A plane's cap hooks under the head of this screw and rocks on it to clamp the blade. Heights are from the blade's underside. The screw stands in an iron boss whose top is 4.2 mm below, tapped M6 × 1 to a depth of 8.3 mm. Just under the blade a swinging lever runs on the same thread, between the boss and 0.2 mm below the blade. The screw then passes through the blade's 10.5 mm slot. The cap's bearing face is 8 mm above, with a 10.5 mm entry hole leading into a 6.5 mm slot. Clamping pulls along the screw with 1.3 kN. Castings vary, so its height must be adjustable at assembly with a hand tool. Volume is 20,000 a year.

At 20,000 a year a headed screw wastes far less metal than a turned one. I cold head it from C10C wire, slot it, roll the thread and nickel plate it.

The pull of 1.3 kN on the 20 mm² of an M6 thread gives about 65 MPa, which this steel carries easily. The shank is 18.5 mm long and reaches 6.3 mm into the boss, about one diameter. That is 2 mm short of the tapped depth, so the screw can be set lower as well as higher. Thread covers the lower 13 mm, which serves both boss and lever.

The head is 9.8 mm across. It drops through the 10.5 mm entry and bears on 1.65 mm at each side of the narrow slot. It is 3.3 mm high with a domed top, and its 1.4 mm wide slot for a screwdriver is 2 mm deep.

CAD program (FreeCAD, mm):

```python
"""Fulcrum screw. The head's bearing face is at z = 0."""

import math

import FreeCAD as App
import Part
from FreeCAD import Vector

FULCRUM_D = 6
FULCRUM_L = 18.5
HEAD_D = 9.8
HEAD_RIM = 1.2
HEAD_H = 3.3
HEAD_SLOT = 1.4
HEAD_SLOT_DEPTH = 2
THREAD_LEAD = 0.7


def crown_arc(radius, rim, top):
    """The dome of a head, from its rim up to its top."""
    rise = top - rim
    sphere_r = (radius**2 + rise**2) / (2 * rise)
    x = radius / 2
    z = top - sphere_r + math.sqrt(sphere_r**2 - x**2)
    return Part.Arc(Vector(radius, 0, rim), Vector(x, 0, z), Vector(0, 0, top)).toShape()


r = FULCRUM_D / 2
profile = Part.makePolygon([
    Vector(0, 0, HEAD_H),
    Vector(0, 0, -FULCRUM_L),
    Vector(r - THREAD_LEAD, 0, -FULCRUM_L),
    Vector(r, 0, THREAD_LEAD - FULCRUM_L),
    Vector(r, 0, 0),
    Vector(HEAD_D / 2, 0, 0),
    Vector(HEAD_D / 2, 0, HEAD_RIM),
])
crown = crown_arc(HEAD_D / 2, HEAD_RIM, HEAD_H)
face = Part.Face(Part.Wire(profile.Edges + [crown]))
screw = face.revolve(Vector(0, 0, 0), Vector(0, 0, 1), 360)

slot = Part.makeBox(
    2 * HEAD_D, HEAD_SLOT, HEAD_H,
    Vector(-HEAD_D, -HEAD_SLOT / 2, HEAD_H - HEAD_SLOT_DEPTH),
)

result = screw.cut(slot)
Part.show(result)
```
